Three of these stand round the mast of a spraying helicopter. Each holds one servo and, with the other two, carries the upper mast bearing's plate above the deck. We make 900 a year.

Deck and upper plate are 28 mm apart and 10 mm thick. The datum is midway between them, where a radial line from the mast meets the plane under the servo's ears. Along the wall from there, both plates have M3 clearance holes at -20 and +40 mm and a 3 mm dowel at -14.5 mm, all 3.5 mm inside that plane. Screws are 16 mm long, dowels 14 mm.

The servo's case is 40.4 × 20 mm, centred at +9.9 mm, and passes inward. Its ear holes are at -14.85 and +34.65 mm, 5 mm above and below the middle. Its lead, 2.5 mm thick, leaves the end of the case at +30.1 mm, at mid height and 22.2 mm inside the ears' plane.

At stall its link pushes with 160 N along the mast, at 0 mm and 21.6 mm outside the ears' plane. The upper bearing passes about 160 N sideways into the three walls. Spray reaches everything.

This part is servo mount and tower wall in one, so it has to be stiff in its own plane and exact in height. A folded bracket would give neither, so I mill it from 6061 plate, 68 × 28 × 7 mm, and have it anodised against the spray.

The window is 41.4 × 21 mm, half a millimetre clear of the case all round. It leaves rails of 3.5 mm above and below, and ends more than 13 mm wide where the screws go. At stall the nearer pair of ear screws takes 160 × 34.65 / 49.5 = 112 N of shear, little for two M3 screws. The link also tips the servo, with 160 × 21.6 = 3456 N mm. Even a single screw, 15 mm from the ear's far edge, would hold that with a pull of 3456 / 15 = 230 N, which is little for M3 too.

The servo's lead has to pass the window beside the end of the case and needs 2.5 mm. A plain window would leave only 1 mm there, even with the case pushed to the other end. So the window's end at +30.6 mm has a notch at mid height, 4 mm wide and 3 mm deep, through the full thickness. With the case in the middle, the lead has 3.5 mm. The frame's end is still 10.4 mm wide behind the notch, which lies between the screws. The lead goes through first and the case follows.

The top and bottom edges are tapped M3 at half the thickness, 10 mm deep, for the 6 mm of screw that come through each plate. Beside one screw, each edge has a hole for the dowel, reamed 0.03 mm over size so that the frame slides on while the pin stays in the plate.

CAD program (CadQuery, mm):

```python
"""Servo frame. Holds a standard servo and is a wall of the mast tower. The servo's ears lie on z = 0; x runs along the wall, y up the mast and z away from it."""

import cadquery as cq

TAPPED = 10  # depth of a blind M3 or M4 hole
TIGHT = 0.03
DOWEL_D = 3
TOWER_DOWEL_L = 14
DECK_Z = 392
DECK_T = 10
TOP_Z, TOP_T = 430, 10  # top mast block
SERVO = (40.4, 20, 10, 26.7, 10.1, 54.5, 2.5)  # standard case: length, width, above and below the ears, output from the end, over the ears, ear
SERVO_HOLES = [(x, y) for x in (-34.85, 14.65) for y in (-5, 5)]
SERVO_ARM = 20
POST_T, POSTS, POST_DOWEL = 7, (-20, 40), -14.5  # servo frame: thickness, and its screws and dowel along it
LEAD_NOTCH = (3, 4)  # in the window's end, for the servo's lead: depth and width
BOTH = (-1, 1)


def block(length, width, radius, x):
    """A block as thick as the frame, with rounded corners, centred at x."""
    return (
        cq.Workplane("XY")
        .box(length, width, POST_T, centered=(True, True, False))
        .edges("|Z")
        .fillet(radius)
        .translate((x, 0, -POST_T))
    )


height = TOP_Z - DECK_Z - DECK_T
frame = block(POSTS[1] - POSTS[0] + 8, height, 1, sum(POSTS) / 2)
frame = frame.cut(block(SERVO[0] + 1, SERVO[1] + 1, 2.1, SERVO_ARM + SERVO[4] - SERVO[0] / 2))
frame = frame.cut(
    cq.Workplane("XY")
    .center(SERVO_ARM + SERVO[4] + 0.5, 0)
    .slot2D(2 * LEAD_NOTCH[0], LEAD_NOTCH[1])
    .extrude(-POST_T)
)  # the lead passes here, beside the case
frame = frame.cut(
    cq.Workplane("XY")
    .pushPoints([(SERVO_ARM + x, y) for x, y in SERVO_HOLES])
    .circle(3 / 2)
    .extrude(-POST_T)
)
for s in BOTH:
    edge = cq.Plane(origin=(0, s * height / 2, -POST_T / 2), xDir=(1, 0, 0), normal=(0, -s, 0))
    frame = frame.cut(cq.Workplane(edge).pushPoints([(t, 0) for t in POSTS]).circle(3 / 2).extrude(TAPPED))
    frame = frame.cut(
        cq.Workplane(edge)
        .pushPoints([(POST_DOWEL, 0)])
        .circle((DOWEL_D + TIGHT) / 2)
        .extrude(TOWER_DOWEL_L - TOP_T + 1.5)
    )

result = frame
```
